- Joins a six-axis arm to the surface it stands on. Datum: that surface, on the arm's vertical axis.
- Below: four M8 bolts on a 132 circle, at 45 degrees to the axes, and two 8 dowels at y = ±55 that stand 6 proud.
- Above: the first joint's spigot, 100 across and 11 long, with its shoulder at height 25.2. It has ten radial M4 threads 5.75 below the shoulder, 36 degrees apart. Counted from +x, counter-clockwise from above, they start at 18 degrees, and this first one is shifted by 6, to 24.
- A rubber ring for a 114.6 seat covers the M4 heads, and slides off upward over the joint.
- A bundle of four wires passes up the middle.
- Loads: 277 N m of tilt or of twist, in a brake stop.
- 100 arms a year.

Nearly every face is round about one axis, so the foot is turned from thick 6061 tube; only the holes need the mill and a jig.

A socket 100 across and 11.5 deep takes the spigot, with 0.5 left at the bottom so that the shoulder seats. Its wall ends at 114.6, the ring's seat. Ten countersunk screws pass it from the side. The worst of them carries 2 x 277 / (10 x 0.05) = 1.1 kN in a tilt, which an M4 bears easily. The shifted screw lets the arm go on the foot in one position only. The foot itself fits its bolts and dowels in two, half a turn apart: before it is bolted down, the shifted hole must stand at 24 degrees from +x, not at 204.

The flange is 149 across. The M8 heads sit in 15 mm wells with 5 of metal below, and stay lower than the rubber ring. From the rim the flange rises in a cone, which thickens the root of the wall. The dowel holes are blind and 7 deep. An 84 bore saves weight and leaves the wires free.

CAD program (FreeCAD, mm):

```python
"""Arm foot."""

import math
import FreeCAD as App
import Part
from FreeCAD import Vector

SUNK_HEAD = 2.24  # ISO 10642, in diameters
SHOULDER_HEIGHT = 89.2
FOOT_D, FOOT_PCD, FOOT_SEAT, FOOT_BORE, FOOT_DOWEL_X = 149, 132, 5, 84, 55
RING_T = 1.2
ODD_SCREW = 6

# Large joint module
OUT, BRANCH_R = 64, 58.5
SCREW, SPIGOT_D, SPIGOT, RADIAL = 4, 100, 11, 10
SOCKET = SPIGOT + 0.5
Z = Vector(0, 0, 1)
SIDES = (-1, 1)


def polar(r, angle, z=0):
    return Vector(r * math.cos(math.radians(angle)), r * math.sin(math.radians(angle)), z)


def angles(count, first=0):
    return [first + 360 * k / count for k in range(count)]


def chamfered(points):
    """The corners of a turned section (r, z), with a chamfer at each that has a third number."""
    out = []
    for k, p in enumerate(points):
        here = Vector(p[0], 0, p[1])
        if len(p) > 2:
            for q in (points[k - 1], points[(k + 1) % len(points)]):
                out.append(here + (Vector(q[0], 0, q[1]) - here).normalize() * p[2])
        else:
            out.append(here)
    return out


HEAD_SUNK = 0.3


def radial_angles():
    """One screw is off the pitch, so that a coupling goes together in one position only."""
    first, *others = angles(RADIAL, 180 / RADIAL)
    return [first + ODD_SCREW, *others]


def socket_bores(top):
    r = BRANCH_R - RING_T
    d = SCREW + 0.2
    head = SUNK_HEAD * SCREW + 2 * HEAD_SUNK
    cutters = []
    for a in radial_angles():
        at, along = polar(r, a, top - SOCKET / 2), polar(-1, a)
        cutters.append(Part.makeCylinder(d / 2, r - SPIGOT_D / 2 + 0.5, at, along))
        cutters.append(Part.makeCone(head / 2, d / 4, head / 2 - d / 4, at, along))
    return cutters


FOOT_H = SHOULDER_HEIGHT - OUT
FLOOR = FOOT_H - SOCKET
FOOT_SECTION = [(FOOT_BORE / 2, 0, 0.5), (FOOT_D / 2, 0, 0.5), (FOOT_D / 2, FOOT_SEAT + 1), (BRANCH_R + 1, FLOOR),
                (BRANCH_R - RING_T, FLOOR),
                (BRANCH_R - RING_T, FOOT_H, 0.3), (SPIGOT_D / 2, FOOT_H, 0.5), (SPIGOT_D / 2, FLOOR),
                (FOOT_BORE / 2, FLOOR, 0.5)]

FOOT_HOLES = []
for a in angles(4, 45):
    FOOT_HOLES.append(Part.makeCylinder(8.5 / 2, FLOOR, polar(FOOT_PCD / 2, a, FLOOR), -Z))
    FOOT_HOLES.append(Part.makeCylinder(15 / 2, FLOOR - FOOT_SEAT, polar(FOOT_PCD / 2, a, FLOOR), -Z))
FOOT_DOWEL_HOLES = [Part.makeCylinder(8 / 2, 7, Vector(0, j * FOOT_DOWEL_X, 0)) for j in SIDES]

corners = chamfered(FOOT_SECTION)
section = Part.Face(Part.makePolygon(corners + corners[:1]))
piece = section.revolve(Vector(0, 0, 0), Z, 360)
for bore in FOOT_HOLES + FOOT_DOWEL_HOLES + socket_bores(FOOT_H):
    piece = piece.cut(bore)

result = piece.removeSplitter()
Part.show(result)
```
